An oven's door carries a name badge above its grip. The door is brushed stainless, gets hot whenever the oven is lit, and is handled and wiped for years.

The badge needs:
- a raised border and a framed field, about 30 x 8 mm, for a name;
- fixing through two 3.4 mm holes in the door, 40 mm apart on a level line, which is the datum. The backing has 6 mm holes behind them, which the fixings must span. Door and backing together are 2.3 mm thick there, and there is room behind for fixings 1.3 mm high that push onto a 3 mm shaft;
- a lower edge no more than 23 mm below the datum, where the grip's bracket begins, and an upper edge within 25 mm above it;
- no adhesive, which would let go in the heat, and no fixings visible from the front.

It carries no load but its own weight. Production is 50,000 a year.

Relief, outline and fixings can all come from one die casting, so I use aluminium A380, which stands the heat of the door.

The shield is 64 mm wide and 38.5 mm high, from 19.5 mm below the holes to 19 mm above, so it clears the bracket by a few millimetres. The base is 1.5 mm thick and the relief stands 1 mm above it: a 2 mm border, and a frame of the same width round a 33 x 8 mm field for the name. The sides have 3 degrees of draft.

Two pegs of 3 mm diameter are cast on the back, 40 mm apart. They are 5 mm long: 2.3 mm for door and backing, 1.3 mm for the push-on clip, and 1.4 mm over for it to bite on. They stay as cast, because this alloy is too brittle to rivet over. The clips are 9.7 mm across and bear on the backing outside a 6.5 mm circle, so they span its 6 mm holes. Two pegs also keep the badge from turning.

Straight pegs and relief walls would drag in the die. So the relief has 3 degrees of draft like the sides, which leaves border and frame 1.8 to 1.9 mm wide at the top. The pegs have 1 degree: 3.1 mm at the root and 2.9 mm at the tip, which leaves 3.0 mm where the clip bites. At the root they still have 0.3 mm of play in the door's 3.4 mm holes.

After tumbling it gets stove paint, which survives where an ordinary lacquer would yellow.

CAD program (FreeCAD, mm):

```python
"""Badge."""

import math

import FreeCAD as App
import Part
from FreeCAD import Vector

BADGE_T = 1.5
BADGE_RELIEF = 1
BADGE_BORDER = 2
BADGE_HALF = [(0, -19.5), (32, -9.5), (32, 9), (18.5, 12), (18.5, 19)]
BADGE_PANEL, BADGE_PANEL_Z = (37, 12), 13
PEG_D = 3.1  # at the root, for 3.0 where the clip bites
BADGE_PEGS = 40
BADGE_PEG_L = 5
DRAFT, PEG_DRAFT = 3, 1  # degrees


def mirrored(half):
    """Points of the right half, then those of the left half, in one run."""
    return half + [(-x, y) for x, y in reversed(half) if x]


def rectangle(width, height, y):
    """Corners of a rectangle centred on (0, y), counterclockwise."""
    return [
        (-width / 2, y - height / 2),
        (width / 2, y - height / 2),
        (width / 2, y + height / 2),
        (-width / 2, y + height / 2),
    ]


def normals(points):
    """Outward normal of the edge after each point of a counterclockwise run."""
    return [
        Vector(y2 - y1, x1 - x2, 0).normalize()
        for (x1, y1), (x2, y2) in zip(points, points[1:] + points[:1])
    ]


def offset(points, distance):
    """Points of the outline moved outwards by distance, with sharp corners."""
    out = normals(points)
    moved = []
    for i, (x, y) in enumerate(points):
        mitre = out[i - 1] + out[i]
        scale = 2 * distance / mitre.dot(mitre)
        moved.append((x + mitre.x * scale, y + mitre.y * scale))
    return moved


def drafted(points, z, height, draft):
    """Solid that rises from the outline at z and narrows by draft degrees.

    Corners that open up on the way are rounded by a cone.
    """
    spread = -height * math.tan(math.radians(draft))
    out = normals(points)
    base = [Vector(x, y, z) for x, y in points]
    sharp = [Vector(x, y, z + height) for x, y in offset(points, spread)]
    above = [Vector(x, y, z + height) for x, y in points]
    turns = [out[i - 1].cross(out[i]).z for i in range(len(points))]

    # Where the top edges end and start at each corner
    ends, starts = [], []
    for i, turn in enumerate(turns):
        if turn * spread > 0:
            ends.append(above[i] + out[i - 1] * spread)
            starts.append(above[i] + out[i] * spread)
        else:
            ends.append(sharp[i])
            starts.append(sharp[i])

    faces, rim = [], []
    for i, turn in enumerate(turns):
        side = [base[i - 1], base[i], ends[i], starts[i - 1], base[i - 1]]
        faces.append(Part.Face(Part.makePolygon(side)))
        rim.append(Part.makeLine(starts[i - 1], ends[i]))
        if turn * spread > 0:
            middle = above[i] + (out[i - 1] + out[i]).normalize() * spread
            rim.append(Part.Arc(ends[i], middle, starts[i]).toShape())
            angle = math.degrees(out[i - 1].getAngle(out[i]))
            slant = Part.makeLine(base[i], ends[i])
            faces.append(slant.revolve(base[i], Vector(0, 0, turn), angle))

    faces.append(Part.Face(Part.makePolygon(base + base[:1])))
    faces.append(Part.Face(Part.Wire(rim)))
    shell = Part.makeShell(faces)
    shell.sewShape()
    return Part.makeSolid(shell)


outline = mirrored(BADGE_HALF)
shield = drafted(outline, 0, BADGE_T + BADGE_RELIEF, DRAFT)

# The recesses widen towards the front, so that the relief leaves the die
panel = drafted(rectangle(*BADGE_PANEL, BADGE_PANEL_Z), BADGE_T, BADGE_RELIEF, DRAFT)
recess = drafted(
    offset(outline, -BADGE_BORDER), BADGE_T, BADGE_RELIEF, -DRAFT
).cut(panel)
panel_recess = drafted(
    rectangle(*(size - 2 * BADGE_BORDER for size in BADGE_PANEL), BADGE_PANEL_Z),
    BADGE_T,
    BADGE_RELIEF,
    -DRAFT,
)

# Two pegs, held by push-on clips inside the door
peg_tip = PEG_D / 2 - BADGE_PEG_L * math.tan(math.radians(PEG_DRAFT))
pegs = [
    Part.makeCone(PEG_D / 2, peg_tip, BADGE_PEG_L, Vector(x, 0, 0), Vector(0, 0, -1))
    for x in (-BADGE_PEGS / 2, BADGE_PEGS / 2)
]

result = shield.cut(recess).cut(panel_recess).multiFuse(pegs)
Part.show(result)
```
